The power switch of a toy rover hangs upside down under its circuit board, and its lever is too short for a finger. Design the knob that goes on it; we need 60,000 a year.

Datum: the switch's lower face, at the lever's middle, measured downward. The lever is 2.0 mm along its travel, 1.5 mm across, and 5 mm long. It slides 2 mm. The knob must clear the face, stay on for good, and sit at a definite depth.

The floor of the battery bay next to it ends 8.0 mm below the datum. In a fall that floor should take the blow, not the switch. The bay's wall is 4.5 mm from the lever's middle. A child's fingertip must find and push the knob from below.

A fall sets the length: the knob is 7.0 mm tall and starts 0.5 mm below the switch, so it ends 0.5 mm back from the bay's floor. A knob of 7.5 mm would end level with that floor. With nothing to spare, it would land together with the floor, or ahead of it if the switch or a moulding runs a little long, and the lever would pass the blow on to the switch.

It is moulded in ABS, which is stiff enough for a thin socket to keep its grip. The socket is 1.96 x 1.46 mm, 0.04 mm under the lever each way, and holds by that squeeze alone. It is 4.5 mm deep. The lever meets its floor just when the 0.5 mm gap is left, so the knob cannot be pushed on too far and rub on the switch.

Outside it measures 4.2 x 3.6 mm. That leaves about 1.1 mm of wall round the socket, and 2.7 mm to the bay's wall. The sides have draft, and all edges but those at the socket's mouth are rounded by 0.6 mm for the fingertip.

CAD program (build123d, mm):

```python
"""Switch knob. Pressed on until the lever meets the floor of its socket.

The origin is in the middle of the socket's mouth, 0.5 mm below the switch's lower face; z runs downward in the rover, and x along the lever's travel.
"""

from build123d import *

DRAFT = 0.6  # degrees
LEVER_L, LEVER_W, LEVER_H = 2, 1.5, 5
KNOB_L, KNOB_W, KNOB_H, KNOB_R, KNOB_GAP = 4.2, 3.6, 7.0, 0.6, 0.5  # it ends 0.5 mm back from the bay's floor, which shields it in a fall


def block(x, y, z):
    """A box between the two given values on each axis."""
    return Solid.make_box(*(abs(b - a) for a, b in (x, y, z)), Plane((min(x), min(y), min(z))))


def knob_socket():
    return block(*((-(size - 0.04) / 2, (size - 0.04) / 2) for size in (LEVER_L, LEVER_W)), (0, LEVER_H - KNOB_GAP))


with BuildPart() as knob:
    with BuildSketch():
        Rectangle(KNOB_L, KNOB_W)
    extrude(amount=KNOB_H, taper=DRAFT)
    fillet(knob.edges() - knob.edges().group_by(Axis.Z)[0], KNOB_R)
    add(knob_socket(), mode=Mode.SUBTRACT)

result = knob.part
```
